Inside a solar junction box, two of these stand end to end, one turned by 180°, with a bypass diode bridging them. Each carries 13.8 A and takes up diode heat, 5.5 W in all, which it must spread into the surrounding potting. Three million a year.

Origin at the box's centre, x toward the part:

- Plastic posts, 2.4 mm in diameter, stand at x = 33, y = ±12.
- A copper ribbon 6 mm wide rises from below at x = 2.5 to 2.9, centred on y = 0, and folds outward to x = 11.7 for soldering. It needs about 2 mm of play all round.
- The diode is 10 mm wide, centred at y = 11 on one terminal and y = -11 on the other. It needs support from x = 1 to 12.
- On two of every six, a cable core, 2.6 mm thick, arrives along y = 0 from outside and is welded on over 8 mm.

The turned partner is at 12 V; stay 0.8 mm or more from x = 0. The box leaves room to x = 47 and y = ±17.

Heat sets the size here, since the current needs little metal. I use a flat plate of copper ETP, 0.8 mm thick and tinned for soldering, stamped from strip.

It is 38 x 33 mm, from x = 1 to 39. The 33 mm width backs the diode's full 10 mm beside the ribbon on either side of the centreline, so one shape serves both positions. Two plates stand 2 mm apart.

A notch 10 mm wide, reaching to x = 5, lets the ribbon up with 2 mm of play each side and 2.1 mm in front. That leaves 6.7 mm of folded ribbon on the plate. The core is welded between the posts, up to the outer edge.

The 2.6 mm holes clear the posts by 0.1 mm all round. Across them the section is still (33 - 5.2) x 0.8 = 22 mm², or 0.6 A/mm². The plate's corners are rounded to 1 mm. Diode temperature is to be tested.

The part in build123d (millimetres):

```python
"""Terminal. Carries the current and spreads the diode's heat. The tails rise, in sight, through the opening that two of them leave."""

from build123d import *

POST_X = 33
POST_Y = 12
TERMINAL_L, TERMINAL_W, TERMINAL_T, TERMINAL_GAP, TERMINAL_R = 38, 33, 0.8, 2, 1
TAIL_OPENING = 10
POST_HOLE = 2.6
POSTS = [(i * POST_X, j * POST_Y) for i in (-1, 1) for j in (-1, 1)]

with BuildPart() as terminal:
    with BuildSketch() as plate:
        with Locations(((TERMINAL_GAP + TERMINAL_L) / 2, 0)):
            Rectangle(TERMINAL_L, TERMINAL_W)
        Rectangle(TAIL_OPENING, TAIL_OPENING, mode=Mode.SUBTRACT)
        fillet(plate.vertices(), TERMINAL_R)
        with Locations(*POSTS[2:]):
            Circle(POST_HOLE / 2, mode=Mode.SUBTRACT)
    extrude(amount=TERMINAL_T)

result = terminal.part
```
